Rod end of an electric cylinder, 240 a year: the part closes the barrel, guides the rod and stops the piston if it runs on, loaded and at full speed, without torque or brake.

Datum is the barrel's end face, with outward positive. The barrel is 75 mm square with a 63 mm bore and four M8 threads, 20 mm deep, on a 56.5 mm square. A breather hole of 10 mm enters the bore 15 mm behind the datum and must stay open. The piston's rubber ring, 43 to 54 mm in diameter, has to meet a firm face 12 mm behind the datum, with up to 7.5 kN.

The rod is 40 mm. It runs in a bronze bush, 46 mm outside and 21 mm long, and is wiped by a snap-in wiper for an ISO 6195 type A groove, 48 x 5 mm. If the piston runs on inward in the same way, a 55 mm cover at the rod's end comes to about 19.5 mm outside the datum. Workshop dust.

The rod must run true to the barrel, so register and bush seat are cut in one set-up. The cap is milled from 6061-T6 and anodised.

Its square head is 75 mm wide and 18 mm thick, which stays about 1.5 mm short of the cover at the rod's end. The spigot reaches 12 mm into the barrel and offers the stop face. Its first 5 mm, at 62.97 mm, centre in the bore. Beyond that it drops to 58 mm, which leaves a 2.5 mm gap for air on its way to the breather.

The bush is pressed in from the spigot's end, 21 mm deep. A 41 mm hole lets the rod through, and then comes the wiper's groove behind a 2 mm lip of 45.5 mm bore that the wiper snaps past. Between bush and groove 2 mm of metal remains.

Four M8 screws take the stop: 7,500 / 4 / 36.6 mm² = 51 MPa each.

The model, in FreeCAD:

```python
"""Front cap."""

import FreeCAD as App
import Part
from FreeCAD import Vector

LEAD_IN = 0.5  # chamfer at the bores and the spigot's end
SLIP = 0.03  # clearance of a pilot, off the spigot
CLEAR = {3: 3.4, 4: 4.5, 5: 5.5, 6: 6.6, 8: 9}
COUNTERBORE = {4: (8, 4.5), 5: (9.5, 5.5), 6: (11, 6.5), 8: (14, 9)}
FRONT_L = 18
BARREL_W = 75
BORE = 63
PORT_SQUARE = 56.5
PORTS = [(sx * PORT_SQUARE / 2, sy * PORT_SQUARE / 2) for sx in (1, -1) for sy in (1, -1)]
REGISTER_L, NOSE_D = 5, 58
CORNER = 4  # bevel of the square head's four corners
FRONT_SPIGOT, ROD_HOLE, BUSH_D, BUSH_L = 12, 41, 46, 21
WIPER_D, WIPER_W, WIPER_LIP_D, WIPER_LIP_T = 48, 5, 45.5, 2  # groove and retaining lip, ISO 6195 type A


def corners(profile):
    """The corners, in the XZ plane, of a lathe profile of (diameter, z) or (diameter, z, chamfer)."""
    points, out = [Vector(p[0] / 2, 0, p[1]) for p in profile], []
    for k, (point, given) in enumerate(zip(points, profile)):
        near = (points[k - 1], points[(k + 1) % len(points)])
        out += [point + (n - point).normalize() * given[2] for n in near] if len(given) > 2 else [point]
    return out


def section(profile):
    """Half section of a round piece, to be revolved about z."""
    points = corners(profile)
    return Part.Face(Part.makePolygon(points + points[:1]))


def revolve(face):
    return face.revolve(Vector(0, 0, 0), Vector(0, 0, 1), 360)


def bore(body, plane, points, *steps, lead_in=0):
    """Cuts stepped holes of (diameter, depth) down from a plane."""
    profile, top = [(0, 0)], 0
    for d, depth in steps:
        profile += [(d, -top), (d, -depth)]
        top = depth
    if lead_in:
        profile[1:2] = [(steps[0][0] + 2 * lead_in, 0), (steps[0][0], -lead_in)]
    tool = revolve(section(profile + [(0, -top)]))
    return body.cut([tool.translated(Vector(x, y, 0)).transformed(plane.toMatrix()) for x, y in points])


def counterbored(body, plane, points, d, through):
    return bore(body, plane, points, COUNTERBORE[d], (CLEAR[d], through))


def top(z):
    return App.Placement(Vector(0, 0, z), App.Rotation())


def under(z):
    """Looks down; y is reversed."""
    return App.Placement(Vector(0, 0, z), App.Rotation(Vector(1, 0, 0), 180))


MIDDLE = [(0, 0)]


def block_outline():
    a = BARREL_W / 2
    b = a - CORNER
    points = [(a, -b), (a, b), (b, a), (-b, a), (-a, b), (-a, -b), (-b, -a), (b, -a), (a, -b)]
    return Part.Face(Part.makePolygon([Vector(x, y, 0) for x, y in points]))


def spigot(face, length, way):
    """Profile of the register that centres in the barrel, and of the nose beyond it."""
    step, end = face + way * REGISTER_L, face + way * length
    return [(0, face), (BORE - SLIP, face), (BORE - SLIP, step, 0.3), (NOSE_D, step), (NOSE_D, end, LEAD_IN), (0, end)]


outline = block_outline()
cap = outline.extrude(Vector(0, 0, FRONT_L))
cap = cap.fuse(revolve(section(spigot(0, FRONT_SPIGOT, -1)))).removeSplitter()
cap = bore(cap, under(-FRONT_SPIGOT), MIDDLE, (BUSH_D, BUSH_L), (ROD_HOLE, FRONT_SPIGOT + FRONT_L), lead_in=LEAD_IN)
cap = bore(cap, top(FRONT_L), MIDDLE, (WIPER_LIP_D, WIPER_LIP_T), (WIPER_D, WIPER_LIP_T + WIPER_W), lead_in=LEAD_IN)
cap = counterbored(cap, top(FRONT_L), PORTS, 8, FRONT_L)

result = cap.removeSplitter()
Part.show(result)
```
